One side of a robot's forearm holds a running belt, which this cover must keep from coolant, swarf and fingers.

From the wrist pivot, x forward, y outward, z up, in mm:
- Joint with the forearm: flat face at y 79, from x −377 to 46.
- Forearm skin to continue, lower and upper edge at the joint: x −345, −35/72; −280, −16/85; −220, −10/85; −150, −17/78; −80, −33/64; 0, −45/46.
- Screws into the forearm: M4 at (x, z) (−310, 77), (−178, 77), (−100, 64), (−80, −29), (−193, −7), (−302, −15), (−372, 12); M3 at (43, 0).
- Inside: a shaft end at x −210, z 55 reaches y 91; a 32 mm pulley at the pivot reaches y 90.5; the belt joins them.
- The wrist end is knocked against fixtures now and then.
- 1,000 a year.

The shaft end at y 91 fixes the depth. With 2 mm of air and a 4 mm wall the outside comes to y 97, and the skin blends from there into the forearm's edges.

I cast it in A356. Its screws stand up to 157 mm apart, and the rim between them has to stay flat enough for liquid gasket to seal. A cast rim, faced after casting, does that and also takes knocks. The shape is an open dish, so the sand mould draws straight off it. At the front end of the belt's room, near x −12, the wall on each side of the pulley's hollow is up to 17 mm high as cast. Square to the joint it would drag the sand, so it leans 1.5°, or 0.4 mm, toward the room.

Each M4 passes through a solid boss and grips 3 mm at the bottom of an 8 mm pocket, which sinks the heads into the skin; the rearmost, where the cover runs out, still stands about 2 mm proud, and at five others, where the skin curves away, the outer edge of the head stands about 4 mm clear of it. The front end is left thick, with only a round hollow for the pulley, because that end gets hit. A land 1 mm high runs round the joint, so the seam looks even after painting.

CAD program (CadQuery, mm):

```python
"""Left forearm cover. The wrist pivot lies at x = 640 (WRIST_X), y = 0, z = 0."""

import math
import cadquery as cq

WRIST_X = 640
STOCK = 3
DRAFT = 1.5
CLEAR = {3: 3.4, 4: 4.5}
ROOT = 236
SEAT = 79
COVER_WALL = 4
CHEEK_R = 51
HALF = 97
FULLNESS = 5.5
FORE_OUTLINE = [(ROOT - STOCK, -62, 62, 62, 2), (250, -61, 68, 70, 2.2), (270, -58, 79, 85, 2.8), (295, -50, 87, 94, 3.6),
                (325, -37, 91, HALF, 4.2), (360, -24, 93, HALF, 4.4), (420, -18, 93, HALF, 4.4), (490, -25, 86, HALF, 4.5),
                (560, -40, 71, HALF, 4.9), (610, -49, 58, HALF, FULLNESS), (WRIST_X, -CHEEK_R, CHEEK_R + 1, HALF, FULLNESS)]  # x, z0, z1, half width, n
COVER_SCREWS = [(330, 77), (462, 77), (540, 64), (560, -29), (447, -7), (338, -15), (268, 12)]  # x, z
NOSE_R = 43
NOSE_SCREW = [(WRIST_X + NOSE_R, 0)]
COVER_GRIP = 3


def polar(r, angle):
    return r * math.cos(math.radians(angle)), r * math.sin(math.radians(angle))


def lean(height):
    return height * math.tan(math.radians(DRAFT))


def section(x, z0, z1, w, n, crest):
    """The forearm's outline at x: z0 to z1 high on the parting at y = 0, w wide to either side at crest. n is 2 for an ellipse and 6 for a near square."""
    edges = []
    for high in (-w, w):
        draft, fine = lean(abs(high)), []
        for k in range(401):
            c, s = polar(1, k * 180 / 400)
            rise = abs(s) ** (2 / n) if 0 < k < 400 else 0
            half = z1 - crest if c > 0 else crest - z0
            fine.append(cq.Vector(x, high * rise, crest + (half - draft * rise) * math.copysign(abs(c) ** (2 / n), c)))
        run = [0]
        for a, b in zip(fine, fine[1:]):
            run.append(run[-1] + (b - a).Length)
        points, i = [fine[0]], 0
        for k in range(1, 16):
            s = run[-1] * k / 16
            while run[i + 1] <= s:
                i += 1
            points.append(fine[i] + (fine[i + 1] - fine[i]) * ((s - run[i]) / (run[i + 1] - run[i])))
        points.append(fine[-1])
        ways = [cq.Vector(0, way * high, -draft).normalized() * (run[-1] / 16) for way in (1, -1)]
        edges.append(cq.Edge.makeSpline(points, tangents=ways, parameters=list(range(17)), scale=False))
    return cq.Wire.assembleEdges(edges)


def sections(rows, wall=0, count=24):
    """Evenly spaced sections through rows (x, z0, z1, w, n), on curves that never overshoot them; with wall, those of the room inside."""
    rows = [(*r, (r[1] + r[2]) / 2) for r in rows]
    if wall:
        near = [(rows[max(k - 1, 0)], rows[min(k + 1, len(rows) - 1)]) for k in range(len(rows))]
        rows = [(r[0], *(r[i] + way * wall * math.hypot(1, (b[i] - a[i]) / (b[0] - a[0])) for i, way in ((1, 1), (2, -1), (3, -1))), *r[4:])
                for r, (a, b) in zip(rows, near)]
    steps = [math.hypot(b[0] - a[0], max(abs(v - u) for u, v in zip(a[1:4], b[1:4]))) for a, b in zip(rows, rows[1:])]
    rates = [[(v - u) / h for u, v in zip(a, b)] for a, b, h in zip(rows, rows[1:], steps)]
    slopes = [rates[0], *([2 * p * q / (p + q) if p * q > 0 else 0 for p, q in zip(a, b)] for a, b in zip(rates, rates[1:])), rates[-1]]
    wires = []
    for i in range(count):
        s, k = i * sum(steps) / (count - 1), 0
        while k < len(steps) - 1 and s > steps[k]:
            s, k = s - steps[k], k + 1
        t, h = s / steps[k], steps[k]
        wires.append(section(*((1 + 2 * t) * (1 - t) ** 2 * a + t * (1 - t) ** 2 * h * p + t * t * (3 - 2 * t) * b + t * t * (t - 1) * h * q
                               for a, b, p, q in zip(rows[k], rows[k + 1], slopes[k], slopes[k + 1]))))
    return wires


CHEEK_ROWS = []
for angle in (15, 30, 45, 58, 70, 78, 84):
    z, x = polar(CHEEK_R, angle)
    CHEEK_ROWS.append((WRIST_X + x, -z, z, HALF * (1 - (x / CHEEK_R) ** 5) ** 0.2, FULLNESS - angle / 45))


def forearm_skin(wall=0):
    """The forearm with its covers on, or the room a wall further in."""
    wires = sections(FORE_OUTLINE + ([] if wall else CHEEK_ROWS), wall, 30 if wall else 56)
    return cq.Workplane(obj=cq.Solid.makeLoft(wires))


def cover_room():
    mouth = SEAT - 12
    rear, front, slant = ROOT + 30, WRIST_X - 12, lean(100 - mouth)  # both ends lean, so that the sand draws
    span = (
        cq.Workplane("XY")
        .polyline([(rear, mouth), (front, mouth), (front - slant, 100), (rear + slant, 100)])
        .close()
        .extrude(100, both=True)
    )
    nose = (
        cq.Workplane("XY", origin=(WRIST_X, 0, 0))
        .polyline([(0, mouth), (36, mouth), (25, HALF - COVER_WALL), (0, HALF - COVER_WALL)])
        .close()
        .revolve(360, (0, 0, 0), (0, 1, 0))
        .faces(">Y")
        .edges()
        .fillet(4)
    )
    # Drafted cast bosses
    boss = cq.Solid.makeCone(14 / 2 + lean(2 * 32), 14 / 2, 32, cq.Vector(0, 0, -32), cq.Vector(0, 0, 1))
    bosses = (
        cq.Workplane("XZ", origin=(0, mouth - 1, 0))
        .pushPoints(COVER_SCREWS)
        .eachpoint(lambda loc: boss.moved(loc), True)
    )
    return forearm_skin(COVER_WALL).intersect(span).union(nose).cut(bosses)


def cover_skin():
    """It ends in a land 1 mm high, which shows as the seam."""
    block = cq.Workplane("XY").box(2 * WRIST_X, 20, 300).translate((WRIST_X, SEAT + 11, 0))
    cover = forearm_skin().intersect(block)
    land = cq.Solid.extrudeLinear(cover.faces("<Y").val(), cq.Vector(0, -1, 0))
    return cover.union(cq.Workplane(obj=land))


def screw_cuts(points, hole_d, pocket_d):
    """Screw holes from the joint face and the pockets for their heads."""
    holes = (
        cq.Workplane("XZ", origin=(0, SEAT, 0))
        .pushPoints(points)
        .circle(hole_d / 2)
        .extrude(-(COVER_GRIP + 1))
    )
    pockets = (
        cq.Workplane("XZ", origin=(0, SEAT + COVER_GRIP, 0))
        .pushPoints(points)
        .circle(pocket_d / 2)
        .extrude(-(HALF - SEAT - COVER_GRIP))
    )
    return holes.union(pockets)


casting = cover_skin().cut(cover_room())

result = (
    casting
    .cut(screw_cuts(COVER_SCREWS, CLEAR[4], 8))
    .cut(screw_cuts(NOSE_SCREW, CLEAR[3], 10))
)
```
